- This piece fixes one motor to the end of a drone's arm. The piece for the opposite motor meets it in the arm's plane, and together they hold the arm.
- Datum: motor axis in the arm's plane; x outward along the arm, z toward the motor.
- Arm: round tube, 38 mm outside with a 2.5 mm wall, ending at x = -44. A 4.2 mm hole crosses it along z at x = -57.
- Motor foot at z = 52, 106 mm across, with M6 threads at (±23, ±16). Three 6 mm leads leave it side by side at x = 33.
- On each side stands a speed controller with its back at y = ±50 and M4 screws at x = ±51, z = ±14. Leads pass to it at z = 0, between x = -19 and 43, and need 16 mm of height.
- Load: 265 N of thrust and 20 N m of torque a motor.
- Spray and rotor wash.
- 960 a year.

One shape serves above and below if it fits itself when turned over. So each half has two 5.5 mm clearance holes on one side and two M5 threads on the other, at x = ±62.

The tube is gripped over 26 mm. Two motors bring 530 N × 57 mm = 30 N m there. To make the screws squeeze the tube, 0.4 mm is taken off the joint face everywhere but at the outer end, where the halves touch. A 4 mm pin pressed into each half enters the tube's wall and stops it from turning or pulling out.

The half is milled from 6061-T6. A block of 140 × 60 × 52 mm is hollowed to a 5 mm deck under the motor and 4 mm side walls, with 10 mm corner radii for a stout cutter. Side windows 9 mm high in each half make an 18 mm opening for the controllers' leads, and a 21 × 9 mm slot in the deck passes the motor's three. The side threads are 9.5 mm deep. Clear anodising resists the spray.

CAD program (CadQuery, mm):

```python
"""Motor mount."""

import cadquery as cq

TUBE_D, TUBE_WALL = 38, 2.5
PRESS = 0.02
DOWEL_D = 4
SADDLE_PIN_X = -57
SADDLE_PIN_L = 10
POD_L, POD_W, POD_H, POD_R, POD_DECK, POD_WALL = 140, 60, 52, 3, 5, 4
POD_ROOM, POD_BAY_W, POD_CORNER, POD_GAP = 44, 30, 10, 0.4
POD_WINDOW, POD_WINDOW_H = 86, 9
POD_CLAMP, POD_CLAMP_SEAT, POD_CLAMP_TAP = (62, 24), 30, 12
LEAD_X, LEAD_SLOT = 33, (21, 9)  # three phase leads side by side
ESC_SCREW = (51, 14)
ESC_TAP = 9.5
MOTOR_SCREWS = [(x, y) for x in (-23, 23) for y in (-16, 16)]  # four M6 on a circle of 56
PITCH = {4: 0.7, 5: 0.8}
CLEAR = {5: 5.5, 6: 6.6}
CBORE = 9.5
RUN_OUT = 3
UP = (True, True, False)


def drilled(plane, spot, *steps):
    """A blind hole from spot along the plane's y, in steps of (diameter, depth); it ends in a drill's cone."""
    points, start = [(0, 0)], 0
    for d, depth in steps:
        points += [(d / 2, start), (d / 2, depth)]
        start = depth
    points.append((0, start + 0.3 * d))
    return cq.Workplane(plane, origin=spot).polyline(points).close().revolve(360, (0, 0, 0), (0, 1, 0))


def tapped(plane, spot, m, depth):
    """Blind thread, drilled three pitches deeper."""
    return drilled(plane, spot, (m, depth), (m - PITCH[m], depth + RUN_OUT * PITCH[m]))


def pod_room():
    height = POD_H - POD_DECK
    bay = (
        cq.Workplane("XY")
        .box(POD_L / 2, POD_BAY_W, height, centered=UP)
        .edges("|Z")
        .fillet(POD_CORNER)
        .translate((POD_L / 4 - POD_WALL, 0, 0))
    )
    return (
        cq.Workplane("XY")
        .box(2 * POD_ROOM, POD_W - 2 * POD_WALL, height, centered=UP)
        .edges("|Z")
        .fillet(POD_CORNER)
        .union(bay)
    )


POD_THROUGH = [(k * POD_CLAMP[0], POD_CLAMP[1]) for k in (-1, 1)]
POD_TAPPED = [(x, -y) for x, y in POD_THROUGH]
SADDLE_PIN_Z = TUBE_D / 2 - TUBE_WALL


def make_motor_mount():
    """Half a motor block. The halves meet at the outer end only, so that the inner screws squeeze the tube."""
    gap = cq.Workplane("XY").box(POD_L, POD_W, POD_GAP, centered=UP).translate((POD_ROOM - POD_L / 2, 0, 0))
    window = cq.Workplane("XY").box(POD_WINDOW, POD_W, POD_WINDOW_H, centered=UP)
    tube = cq.Workplane("YZ", origin=(-POD_L / 2, 0, 0)).circle(TUBE_D / 2).extrude(POD_L / 2 - POD_ROOM + 1)
    pin = drilled("XZ", (SADDLE_PIN_X, 0, 0), (DOWEL_D - PRESS, SADDLE_PIN_Z + SADDLE_PIN_L + 2))
    half = (
        cq.Workplane("XY")
        .box(POD_L, POD_W, POD_H, centered=UP)
        .edges("|Z")
        .fillet(POD_R)
        .cut(pod_room())
        .cut(gap)
        .cut(window)
        .cut(tube)
        .cut(pin)
    )
    half = (
        half.copyWorkplane(cq.Workplane("XY", origin=(0, 0, POD_H)))
        .pushPoints(MOTOR_SCREWS)
        .hole(CLEAR[6], POD_DECK)
        .pushPoints([(LEAD_X, 0)])
        .slot2D(*LEAD_SLOT)
        .cutBlind(-POD_DECK)
        .pushPoints(POD_THROUGH)
        .cboreHole(CLEAR[5], CBORE, POD_H - POD_CLAMP_SEAT)
    )
    for x, y in POD_TAPPED:
        half = half.cut(tapped("XZ", (x, y, 0), 5, POD_CLAMP_TAP))
    for k in (-1, 1):
        screw = tapped("XY", (k * ESC_SCREW[0], -POD_W / 2, ESC_SCREW[1]), 4, ESC_TAP)
        half = half.cut(screw).cut(screw.mirror("XZ"))
    return half


result = make_motor_mount()
```
